This is the lower of two parallel plates, 48 mm apart, that form a spraying drone's body. Datum: body centre, X forward. Positions repeat at ±X and ±Y unless signed.

- Arm sockets, on the diagonals: M4 at radii 190.3 and 252.3, 27.5 to each side; M5 at 204.3 and 238.3.
- Leg spacers, M4: (161.8, 89.4), (177.4, 125.6), (201.1, 93.3).
- Stays, M4: (48, 106), (120, 36).
- Battery guides, M4, close fit: (122, 176), (106, 165).
- Wall tabs 14 x 1.5: (62, 116) along X, (226, 80) along Y.
- Grommets, 20 mm hole: (196, 0).
- Circuit board, M3: (60, 22).
- Mast, M4: (+124, -204).
- Aerials, 6 mm thread: (-142, ±214).

Batteries pass through at X within ±95, Y 122 to 222. Full thrust makes each arm pull outward with 4.7 kN. Pesticide mist; 200 a year.

The arms load this plate in its own plane, so a flat sheet does the job. I laser cut it from 2 mm 7075-T6 and anodise it against the spray. At 200 a year no punch tool is worth buying.

Four M4 screws share an arm's 4.7 kN: 1,175 N on 4 x 2 mm is 147 MPa of bearing pressure, which suits this strong alloy. The narrowest part lies between the battery bays, 238 mm wide. Two arms pull across it with 2 x 4.7 x 0.707 = 6.6 kN, about 15 MPa after the holes.

The bays start at Y 119 and span X ±100, so a pack has 3 mm inboard and 5 mm at each end. Ears reach out to Y 226 for the mast and aerials. Guide holes are 4.2 mm, to place the guides closely; the other M4 holes are 4.5 mm. The rim is chamfered 0.3 mm on both faces, for hands and leads.

The part in CadQuery (millimetres):

```python
"""Bottom plate."""

import math
import cadquery as cq

ARM_Z = 568  # arm axes above the floor
MOTOR_CIRCLE = 2100
FORK_AT = MOTOR_CIRCLE / 2 * math.sin(math.radians(22.5))  # x and y of a fork: the branches run along X and Y
FORK_R = FORK_AT * math.sqrt(2)
QUADRANTS = ((1, 1), (-1, 1), (-1, -1), (1, -1))
CLEAR = {3: 3.4, 4: 4.5, 5: 5.5}
BREAK = 0.3
PLATE_T = 2
FRAME_GAP = 48
FLOOR_Z = ARM_Z - FRAME_GAP / 2
BELLY_Z = FLOOR_Z - PLATE_T
BAY_X, BAY_Y, BAY_CORNER, FLANK_Y = 100, 119, 10, 188  # battery bay in each flank
PLATE_NOSE = ((234, 118), (212, 142), (209, 164), (164, 209))
PLATE_EAR = ((156, 226), (112, 226), (108, FLANK_Y))  # carries the mast and the aerials
WALL_T = 1.5
TAB = 14
TAB_PLAY = 0.3
BAY_WALL = ((111, 143), (93, 116))  # centre line, one half; it ends at a stem's socket
END_WALL = ((191, 157), (226, 122))
BAY_TAB_X, END_TAB_Y = 62, 80
GROMMET_PLAY = 0.1  # the plates' grommets take holes of +0.2 / -0
STAYS = ((48, 106), (120, 36))  # spacers that keep the top plate from buckling at full thrust
STEM_L = 345
SOCKET_SCREWS_X, SOCKET_SCREW_Y, ROOT_BOLTS = (10, 72), 27.5, (24, 58)  # from the stem's inner end
GUIDE_SCREW = (122, 176)
GUIDE_KEY_SCREW = (106, 165)
GUIDE_HOLE = 4.2
BOARD_HOLE = (60, 22)
DROP_HOLE = (196, 0, 20)
FORK_NECK = 43
STEM_START = FORK_R - FORK_NECK - STEM_L
TRACK = 700
LEG_LEAN = 25
LEG_RAKE = 30
LEG_BEND_R = 90
SKID_L = 724
PAD_D = 32
LEG_SCREWS = ((-26, 0), (8, 20), (8, -20))
LOOP = cq.Plane((0, -TRACK / 2, PAD_D / 2), (1, 0, 0), (0, -math.cos(math.radians(LEG_LEAN)), math.sin(math.radians(LEG_LEAN))))  # the right skid
LEG_WAY = cq.Vector(-math.sin(math.radians(LEG_RAKE)), math.cos(math.radians(LEG_RAKE)))  # up the front leg, in the loop's plane
LEG_FOOT = cq.Vector(SKID_L / 2 + LEG_BEND_R * LEG_WAY.y, LEG_BEND_R * (1 - LEG_WAY.x))  # where its straight begins


def leg_point(z):
    """The front leg's centre at height z, in the loop's plane."""
    return LEG_FOOT + LEG_WAY * (((z - PAD_D / 2) / math.cos(math.radians(LEG_LEAN)) - LEG_FOOT.y) / LEG_WAY.y)


LEG_TOP = LOOP.toWorldCoords(leg_point(BELLY_Z))
LEG_DOWN = (LOOP.toWorldCoords(LEG_FOOT) - LEG_TOP).normalized()
LEG_HEADING = math.degrees(math.atan2(-LEG_DOWN.y, LEG_DOWN.x))
MAST_AT = (124, -204)
AERIAL_AT = (-142, 214)
AERIAL_HOLE = 6.5


def about_x(half):
    """A half outline and its mirror image in the X axis."""
    return [*half, *[(x, -y) for x, y in half[::-1]]]


def about_y(half):
    return [*half, *[(-x, y) for x, y in half[::-1]]]


def four(x, y):
    return [(x * sx, y * sy) for sx, sy in QUADRANTS]


def spot(place, x, y):
    return (place * cq.Location((x, y, 0))).toTuple()[0][:2]


STEMS = [cq.Location((0, 0, 0), (0, 0, 1), 45 + 90 * k) for k in range(4)]
LEG_SOCKETS = [
    cq.Location((LEG_TOP.x * sx, -LEG_TOP.y * sy, 0), (0, 0, 1), sy * (90 - sx * (90 - LEG_HEADING)))
    for sx, sy in QUADRANTS
]
ROOTS = [stem * cq.Location((STEM_START, 0, 0)) for stem in STEMS]
SOCKET_SCREWS = [spot(root, x, y) for root in ROOTS for x in SOCKET_SCREWS_X for y in (SOCKET_SCREW_Y, -SOCKET_SCREW_Y)]
ROOT_BOLT_SPOTS = [spot(root, x, 0) for root in ROOTS for x in ROOT_BOLTS]
STAY_SPOTS = [p for stay in STAYS for p in four(*stay)]
SPACER_SPOTS = [*[spot(socket, *screw) for socket in LEG_SOCKETS for screw in LEG_SCREWS], *STAY_SPOTS]

quarter = [*PLATE_NOSE, *PLATE_EAR, (BAY_X, FLANK_Y), (BAY_X, BAY_Y + BAY_CORNER), (BAY_X - BAY_CORNER, BAY_Y)]

plate = (
    cq.Workplane("XY")
    .polyline(about_x(about_y(quarter)))
    .close()
    .extrude(PLATE_T)
    .edges("|Z")
    .fillet(3)
    .faces("<Z or >Z")
    .edges()
    .chamfer(BREAK)
)

# screw holes and the slots for the walls' tabs
plate = (
    plate.faces(">Z")
    .workplane(origin=(0, 0, 0))
    .pushPoints(SOCKET_SCREWS + SPACER_SPOTS)
    .hole(CLEAR[4])
    .pushPoints(four(*GUIDE_SCREW) + four(*GUIDE_KEY_SCREW))
    .hole(GUIDE_HOLE)
    .pushPoints(ROOT_BOLT_SPOTS)
    .hole(CLEAR[5])
    .pushPoints(four(BAY_TAB_X, BAY_WALL[-1][1]))
    .rect(TAB + TAB_PLAY, WALL_T + TAB_PLAY)
    .cutThruAll()
    .pushPoints(four(END_WALL[-1][0], END_TAB_Y))
    .rect(WALL_T + TAB_PLAY, TAB + TAB_PLAY)
    .cutThruAll()
    .pushPoints([DROP_HOLE[:2], (-DROP_HOLE[0], 0)])
    .hole(DROP_HOLE[2] + GROMMET_PLAY)
)

plate = (
    plate.pushPoints(four(*BOARD_HOLE))
    .hole(CLEAR[3])
    .pushPoints([MAST_AT])
    .hole(CLEAR[4])
    .pushPoints([(AERIAL_AT[0], side * AERIAL_AT[1]) for side in (1, -1)])
    .hole(AERIAL_HOLE)
)

result = plate
```
